Crews open the robot's two battery lids with thick gloves on, and need something to pull.

The handle stands in a flat trough of the lid, which is aluminium sheet 2 mm thick. There are two 5.5 mm holes, 130 mm apart, and the sheet's underside can be reached when the lid is off. The trough is 20 mm or so deep and much wider than a hand. Keep the handle within 50 mm of its floor, since the robot's arm folds above.

A lid weighs little, but its seal may stick, so allow for a pull of 300 N in the middle. Rain, mud and cold are normal. Each robot has two, which makes 24 a year.

A round bar bent twice is the simplest comfortable grip. It is 12 mm mild steel rod, cranked to a U and powder-coated.

The legs stand 130 mm apart, on the holes. With bends of 18 mm radius on the centreline, 94 mm of straight grip remain for a gloved hand, with 32 mm of height beneath it. The top lies 44 mm above the trough's floor.

A 300 N pull in the middle gives at most 300 × 130 / 4 = 9.8 N m, or 57 MPa in the rod.

Each end is tapped M5, 10 mm deep, for a screw from under the lid, so no feet need welding on. The straight part of each leg is 20 mm long, which keeps the drilled hole clear of the bend and leaves 3.5 mm of wall round the thread.

The model, in CadQuery:

```python
"""Lid handle."""

import cadquery as cq

DOWN = (0, 0, -1)
PITCH = {3: 0.5, 4: 0.7, 5: 0.8, 6: 1, 8: 1.25, 10: 1.5}
HANDLE_FEET = [(35, 40), (165, 40)]
HANDLE_D = 12
HANDLE_H = 38
HANDLE_BEND = 18


def holes(body, points, d, depth, out):
    """Holes whose mouths lie at the points and open toward out."""
    for p in points:
        plane = cq.Plane(origin=p, xDir=(1, 0, 0), normal=out)
        body = body.cut(cq.Workplane(plane).circle(d / 2).extrude(-depth))
    return body


def tapped(body, points, size, depth, out):
    """Blind threads, drilled three pitches deeper."""
    body = holes(body, points, size, depth, out)
    return holes(body, points, round(size - PITCH[size] + 0.01, 1), depth + 3 * PITCH[size], out)


def make_lid_handle():
    span = HANDLE_FEET[1][0] - HANDLE_FEET[0][0]
    path = (
        cq.Workplane("XZ")
        .moveTo(0, 0)
        .lineTo(0, HANDLE_H - HANDLE_BEND)
        .tangentArcPoint((HANDLE_BEND, HANDLE_H), relative=False)
        .lineTo(span - HANDLE_BEND, HANDLE_H)
        .tangentArcPoint((span, HANDLE_H - HANDLE_BEND), relative=False)
        .lineTo(span, 0)
    )
    handle = cq.Workplane("XY").circle(HANDLE_D / 2).sweep(path)
    return tapped(handle, [(0, 0, 0), (span, 0, 0)], 5, 10, DOWN)


result = make_lid_handle()
```
